Two nuts press this plate down onto a pair of steel strands in an overhead line clamp. It slides up and down on the bolts and is lifted by hand to let the strands in. Datum: the centre of the face that meets the strands, x along them, z up towards the nuts.

- It presses on galvanized strand, 9 to 11 mm across, along x at y = ±15.5, without nicking it. With a 9 beside an 11 the plate tilts 3.7 degrees and must not jam.
- The plate below has grooves 3.5 mm deep; at least 1 mm must stay between the two on 9 mm strand.
- Galvanized M16 bolts pass through at x = ±20, y = 0.
- Spring washers, 24.4 mm across and 3.5 thick when flat, sit no higher than z = 14. A spanner on the 24 mm nuts above them must swing freely.
- Each nut presses with up to 31 kN, spread by its washer.
- It stays outdoors, unpainted. Quantity: 50,000 a year, at low cost.

The plate works as a short beam, pushed down at the washers and carried by the strands. Half of each washer's push acts about 6.5 mm off centre, so the moment is 31 × (15.5 − 6.5) = 280 N m. With a 12.5 mm web and 54 mm of iron left beside the holes, that makes 200 MPa. Grey iron would be at risk round the holes, so I use ductile iron GJS-600, which yields at 370 MPa.

It is sand cast, and widest 5 mm behind the face, so that the grooves need no core. They are 3.5 mm deep with a radius of 6 mm and flared mouths, and leave a 2 mm gap on 9 mm strand.

The washers sit in a flat channel 27.5 mm wide. The ridges beside it rise 2.5 mm, below the top of a flattened washer, so the spanner clears them. A low band crosses the channel between the washers. The drilled holes are 18 mm; the tilt uses up only 0.8 mm of their play. The finish is hot-dip zinc.

CAD program (build123d, mm):

```python
"""Keeper."""

from math import sqrt
from build123d import *

LENGTH = 90
WIDTH = 50
RIDGE_R = 12
END_R = 2
EDGE_R = 0.8
ROOT_R = 0.6
DRAFT = 2
PARTING_H = 5  # the plates are widest behind the grooves, so that these need no core
BOLT_SPACING = 40
HOLE_D = 18  # clears a galvanized M16 bolt, also when the plate tilts
GROOVE_R = 6
GROOVE_DEPTH = 3.5  # behind the mouths: the plates stay 2 apart on the thinnest strand
GROOVE_SPACING = 31
FLARE = 1
FLARE_LENGTH = 3
KEEPER_H = 15
KEEPER_WEB = 12.5
CHANNEL_W = 27.5
CHANNEL_EDGE_R = 1.2
PANEL_W = 11  # a raised band across the web, between the washers
PANEL_H = 0.5
PANEL_SLOPE = 45
PARTING = Plane.XY.offset(PARTING_H)


def groove():
    """The room of one groove, along X, with a bell mouth at each end."""
    with BuildPart() as room:
        with BuildSketch():
            with BuildLine():
                seat = Line((0, GROOVE_R), (LENGTH / 2 - FLARE_LENGTH, GROOVE_R))
                mouth = TangentArc(seat @ 1, (LENGTH / 2, GROOVE_R + FLARE), tangent=(1, 0))
                Polyline(mouth @ 1, (LENGTH / 2, 0), (0, 0))
                mirror(about=Plane.YZ)
            make_face()
        revolve(axis=Axis.X)
    return room.part


def grooved_plate(height):
    """The plate before its channel and holes: a rounded back, and two grooves in the face on z = 0."""
    crest = WIDTH / 2 - sqrt(RIDGE_R**2 - (RIDGE_R + PARTING_H - height)**2)
    with BuildPart() as plate:
        with BuildSketch(Plane.YZ):
            with BuildLine():
                ridge = RadiusArc((crest, height), (WIDTH / 2, PARTING_H), RIDGE_R)
                Line((0, height), ridge @ 0)
                Line(ridge @ 1, (0, PARTING_H))
                mirror(about=Plane.YZ)
            make_face()
        extrude(amount=LENGTH / 2, both=True)
        draft(plate.faces().filter_by(Axis.X), PARTING, DRAFT)
        ends = plate.faces().sort_by(Axis.X)
        fillet(ends[0].edges() + ends[-1].edges() - plate.edges().group_by(Axis.Z)[0], END_R)
        extrude(plate.faces().sort_by(Axis.Z)[0], amount=PARTING_H, taper=DRAFT)
        with Locations((0, 0, GROOVE_DEPTH - GROOVE_R)), GridLocations(0, GROOVE_SPACING, 1, 2):
            add(groove(), mode=Mode.SUBTRACT)
        fillet(plate.edges(Select.NEW) + plate.edges().group_by(Axis.Z)[0], EDGE_R)
    return plate.part


def keeper_casting():
    with BuildPart() as keeper:
        add(grooved_plate(KEEPER_H))
        with BuildSketch(Plane.YZ) as channel:
            with Locations((0, KEEPER_WEB)):
                Trapezoid(CHANNEL_W, KEEPER_H - KEEPER_WEB, 90 + DRAFT, align=(Align.CENTER, Align.MIN))
            fillet(channel.vertices().group_by(Axis.Y)[0], ROOT_R)
        extrude(amount=LENGTH, both=True, mode=Mode.SUBTRACT)
        fillet(keeper.edges(Select.NEW), CHANNEL_EDGE_R)
        with BuildSketch(Plane.XZ), Locations((0, KEEPER_WEB)):
            Trapezoid(PANEL_W, PANEL_H, PANEL_SLOPE, align=(Align.CENTER, Align.MIN))
        extrude(amount=CHANNEL_W / 2, both=True)
    return keeper.part


casting = keeper_casting()

with BuildPart() as plate:
    add(casting)
    with GridLocations(BOLT_SPACING, 0, 2, 1):
        Hole(HOLE_D / 2)

result = plate.part
```
